A two-part scrubbing roller across the nose of a pool cleaner needs a bearing point at the machine's centre plane. With the floor midway between the axles as datum, the roller's axis is at y -202, z 43; both halves turn on one stainless pin, 6 mm thick and 50 mm long with a grooved middle, which this piece must grip. It hangs from the underside of a shelf at z 90, by 3.5 mm thread-forming screws, 13 mm long, that come down through 3 mm of shelf at y -209 and -195. The roller halves begin 8 mm either side of the centre plane and have cores of 25.5 mm radius. If the machine lands on its nose, the pin can be pushed rearward with 100 N. One per machine, 50,000 a year, always wet.

ABS is stiff enough and takes thread-forming screws well. It is injection moulded in one piece, in a mould that parts at the centre plane.

It is 15.2 mm wide, which leaves 0.4 mm to each roller half. Solid, that would sink badly, so it is an I-section: a 2.6 mm web inside a rim about 2.5 mm thick. The lower end is round at 23 mm radius, inside the outline of the roller's core, and stays 20 mm above the floor.

A rearward push of 100 N acts 47 mm below the shelf. Tipping about the rear edge of the 35 mm long top face, the farther screw sees 4,700 x 24/(10² + 24²) = 167 N, on 10 mm of thread. Both screw bosses are 7.5 mm across.

The pin's hole is 5.85 mm in the middle and opens toward both faces, so it draws from both mould halves and grips the pin at its grooves.

The part in CadQuery (millimetres):

```python
"""Brush support."""

import math
import cadquery as cq

DRAFT = math.tan(math.radians(1))
LEAST_DRAFT = math.tan(math.radians(0.6))
PILOT = {2.9: 2.4, 3.5: 2.9, 4.2: 3.5}  # cored holes for thread-forming screws
BRUSH_Y = -202
BRUSH_Z = 43
PIN_D = 6
SUPPORT_HALF, SUPPORT_R, SUPPORT_SCREWS = 7.6, 23, (-209, -195)
SHELF_Z = 90


def blend(*levels):
    """A ruled loft through (x, inset) pairs of the support's outline."""
    return cq.Solid.makeLoft([plan(x, inset) for x, inset in levels], True)


def peg(start, direction, d, high, draft):
    """A round boss or hole of diameter d at its start, which narrows along its direction."""
    return cq.Solid.makeCone(d / 2, d / 2 - draft * high, high, cq.Vector(*start), cq.Vector(*direction))


def plan(x, inset):
    r = SUPPORT_R - inset
    front, rear = (BRUSH_Y - r, BRUSH_Z), (BRUSH_Y + r, BRUSH_Z)
    return (
        cq.Workplane("YZ", origin=(x, 0, 0))
        .moveTo(*front)
        .threePointArc((BRUSH_Y, BRUSH_Z - r), rear)
        .lineTo(BRUSH_Y + 17 - inset, SHELF_Z - inset)
        .lineTo(BRUSH_Y - 18 + inset, SHELF_Z - inset)
        .close()
        .val()
    )


support = cq.Workplane(obj=blend((-SUPPORT_HALF, 0.1), (0, 0), (SUPPORT_HALF, 0.1)))
for side in (1, -1):
    support = support.cut(blend((side * 1.3, 2.6), (side * SUPPORT_HALF, 2.45)))
for side in (1, -1):
    support = support.union(peg((0, BRUSH_Y, BRUSH_Z), (side, 0, 0), 12.5, SUPPORT_HALF, DRAFT))

support = support.union(
    cq.Workplane("XY", origin=(0, 0, SHELF_Z - 1))
    .pushPoints([(0, y) for y in SUPPORT_SCREWS])
    .circle(7.5 / 2)
    .extrude(-16)
)
for y in SUPPORT_SCREWS:
    support = support.cut(peg((0, y, SHELF_Z), (0, 0, -1), PILOT[3.5], 15, LEAST_DRAFT))
for side in (1, -1):
    support = support.cut(peg((0, BRUSH_Y, BRUSH_Z), (side, 0, 0), PIN_D - 0.15, SUPPORT_HALF, -LEAST_DRAFT))

result = support
```
